A 23 g camera gimbal stands in a drone's nose on four of these, which must keep rotor vibration of 167 Hz out of the picture. Each joins two plastic plates, both 1.1 mm thick, whose facing sides are 5.8 mm apart: the lower has a 2.6 mm hole, the upper a 4.6 mm hole on the same axis. It is fitted by hand without tools or glue, and must not let go in a hard landing. Air is dry, 0 to 35 °C. With four in each drone, 400,000 are needed a year.

To filter 167 Hz the gimbal should bounce at a quarter of it, 42 Hz. That asks 0.023 × (2π × 42)² / 4 = 400 N/m, or 0.4 N/mm from each damper. A solid plug this short would be far too stiff, so I make a hollow pear of 30 Shore A silicone with a 0.5 mm wall. It is 6.2 mm across, and its floor dishes under load. I estimate it at 0.4 N/mm; that is still to be tested. The gimbal's weight then sinks it by only 0.14 mm.

Each end has a groove as wide as its plate is thick, behind a lip that stands 0.5 mm over the hole's edge. The ends taper, and the foot has a solid tail to pull it through by hand. With the taper alone it would run only 0.7 mm past its lip and the plate is 1.1 mm thick, so nothing would stand out below to pull on, and the pear is too limp to push a lip of 8.9 mm² section through a hole of 5.3 mm². The tail is 2.4 mm thick and runs 5 mm past the lip: 3.3 mm stands out to grip when the lip's taper meets the plate. The tail stays on, and must be no longer, as the camera swings beside it. The head is hollow enough to fold through its wider hole, so it goes in first, with the gimbal still in the hand. Whether the lips hold in a hard landing is to be tested.

It is pressed between two mould halves round a core, which is held at the head's end alone, as the tail is solid. The inside is 5.2 mm wide and the upper neck 3.6, so the neck stretches by 44 % as the core comes out, which silicone stands.

The part in CadQuery (millimetres):

```python
"""Damper. A hollow pear of 30 Shore A whose floor dishes, 0.4 N/mm: the gimbal bounces at 42 Hz, a quarter of the rotors' speed in hover.
z = 0 is the face that stands on the lower plate's upper side."""

import cadquery as cq

WALL = 1.1
CHIN = 34.0  # underside of the lower plate, in the drone's heights
GIMBAL = cq.Vector(1.2, -57.0, 19.0)
LINK_T = 1.4
SERVO_H = 5.5
YAW_Z = 15.0
DAMPER_D = 6.2
DAMPER_T = 0.5
DAMPER_NECKS = (2.6, 4.6)
DAMPER_TAIL = 5.0  # how far the foot runs past its lip, to be pulled through by hand; the camera swings beside it
DECK_Z = GIMBAL.z + YAW_Z + LINK_T + SERVO_H
DAMPER_H = DECK_Z - CHIN - WALL


def outline(corners):
    """A closed profile through corners (x, y, radius)."""
    points = [(x, y) for x, y, _ in corners]
    sketch = cq.Sketch().polygon(points + points[:1])
    for x, y, r in corners:
        if r:
            sketch = sketch.reset().vertices(cq.selectors.NearestToPointSelector((x, y, 0))).fillet(r)
    return sketch.reset()


def damper_bore():
    """The damper's inner profile (radius, z, corner radius), from the top down."""
    r, neck, top = DAMPER_D / 2 - DAMPER_T, DAMPER_NECKS[1] / 2 - DAMPER_T, DAMPER_H + WALL + 1
    return [(neck, top, 0), (neck, DAMPER_H - 0.95, 0.8), (r, DAMPER_H - 2.35, 1.5), (r, 1.45, 0.4), (0.65, 0.8, 0.3), (0.65, -WALL - 1, 0)]


def revolved(corners):
    return cq.Workplane("XZ").placeSketch(outline(corners)).revolve(360, (0, 0, 0), (0, 1, 0))


h, r, (low, high) = DAMPER_H, DAMPER_D / 2, (d / 2 for d in DAMPER_NECKS)
tail = -WALL - 0.3 - DAMPER_TAIL
foot = [(0, -WALL - 1), (0, tail), (low - 0.1, tail), (low - 0.1, -WALL - 1), (low + 0.5, -WALL - 0.3), (low + 0.5, -WALL), (low, -WALL), (low, 0), (low + 0.4, 0), (low + 0.4, 0.6)]
head = [(high, h - 0.8), (high + 0.4, h - 0.5), (high + 0.4, h), (high, h), (high, h + WALL), (high + 0.5, h + WALL), (high + 0.5, h + WALL + 0.3), (high, h + WALL + 1)]

result = revolved([*((*p, 0) for p in foot), (r, 1.08, 0.9), (r, h - 2.2, 2), *((*p, 0) for p in head), *damper_bore()])
```
